Along the front of a charcoal grill runs a narrow shelf where the cook lays the grate lifter. Take the front panel's face at rim height as datum. The panel is 780 mm wide, with a top flange 20 mm deep lying 1 mm below the rim. Two rivet heads stand 1.8 mm proud of its face, 24 mm down. A lever, 12 mm thick, comes out of a slot whose top is 50.5 mm down, rising forward at about 5°. The shut lid's front is 68 mm behind the datum, and a grate rail starts at 73 mm. Side shelves begin 426 mm from the middle. A name plate, 132 × 38 mm, needs 2 mm rivets 61 mm each side of the middle, 12 and 40 mm down. The part is seen, hot and rained on; 20,000 a year.

Heat, rain and looks decide the material: brushed 430 stainless, 1 mm, blanked, pierced and folded, then spot welded to the panel's top flange.

The top is 76 mm deep. It starts 4 mm ahead of the panel and ends 72 mm behind it, so the lid's front edge covers its rear 4 mm and it stops 1 mm short of the grate rail. A 12 mm lip at the back stiffens that edge.

In front a band hangs 48 mm down. It hides the rivet heads in a 3 mm gap and takes the name plate on four 2.1 mm holes. A deeper band would meet the lever, which at the top of its slot passes about 2 mm below. Flanges of the same depth close the ends. At 800 mm overall the ledge covers the panel's sides and stays 26 mm from each shelf.

The model, in CadQuery:

```python
"""Ledge. The origin is the middle of the band's front face at rim height, 4 mm ahead of the panel's face; +y runs to the back, +z up."""

import cadquery as cq

SIDES = (-1, 1)
CORNERS = [(sx, sy) for sy in SIDES for sx in SIDES]
SHEET = 1.0
HALF_W = 390
HALF_D = 260
RIM = 930
LEDGE_X, LEDGE_FRONT, BAND = 400, -337, 48
BADGE_Z = 904
BADGE_RIVETS = (122, 28)


def relief(t):
    """How far a flange stops short of the outside of the next one."""
    return 2.5 * t


t, depth = SHEET, -HALF_D - 1 - LEDGE_FRONT
bend = 2 * t  # outside radius; the inside radius is t

front = (
    cq.Workplane("YZ")
    .moveTo(depth / 2, 0)
    .lineTo(bend, 0)
    .tangentArcPoint((0, -bend), relative=False)
    .lineTo(0, -BAND)
    .lineTo(t, -BAND)
    .lineTo(t, -bend)
    .tangentArcPoint((bend, -t), relative=False)
    .lineTo(depth / 2, -t)
    .close()
    .extrude(LEDGE_X - relief(t), both=True)
)

back = (
    cq.Workplane("YZ")
    .moveTo(depth, -12)
    .lineTo(depth, -bend)
    .tangentArcPoint((depth - bend, 0), relative=False)
    .lineTo(depth / 2, 0)
    .lineTo(depth / 2, -t)
    .lineTo(depth - bend, -t)
    .tangentArcPoint((depth - t, -bend), relative=False)
    .lineTo(depth - t, -12)
    .close()
    .extrude(HALF_W - 2, both=True)
)

ends = (
    cq.Workplane("XZ")
    .workplane(offset=-depth / 2)
    .moveTo(LEDGE_X, -BAND)
    .lineTo(LEDGE_X, -bend)
    .tangentArcPoint((LEDGE_X - bend, 0), relative=False)
    .lineTo(-LEDGE_X + bend, 0)
    .tangentArcPoint((-LEDGE_X, -bend), relative=False)
    .lineTo(-LEDGE_X, -BAND)
    .lineTo(-LEDGE_X + t, -BAND)
    .lineTo(-LEDGE_X + t, -bend)
    .tangentArcPoint((-LEDGE_X + bend, -t), relative=False)
    .lineTo(LEDGE_X - bend, -t)
    .tangentArcPoint((LEDGE_X - t, -bend), relative=False)
    .lineTo(LEDGE_X - t, -BAND)
    .close()
    .extrude(depth / 2 - relief(t), both=True)
)

ledge = front.union(back).union(ends)

result = (
    ledge.copyWorkplane(cq.Workplane("XZ"))
    .pushPoints([(sx * BADGE_RIVETS[0] / 2, BADGE_Z - RIM + sy * BADGE_RIVETS[1] / 2) for sx, sy in CORNERS])
    .hole(2.1, 2)
)
```
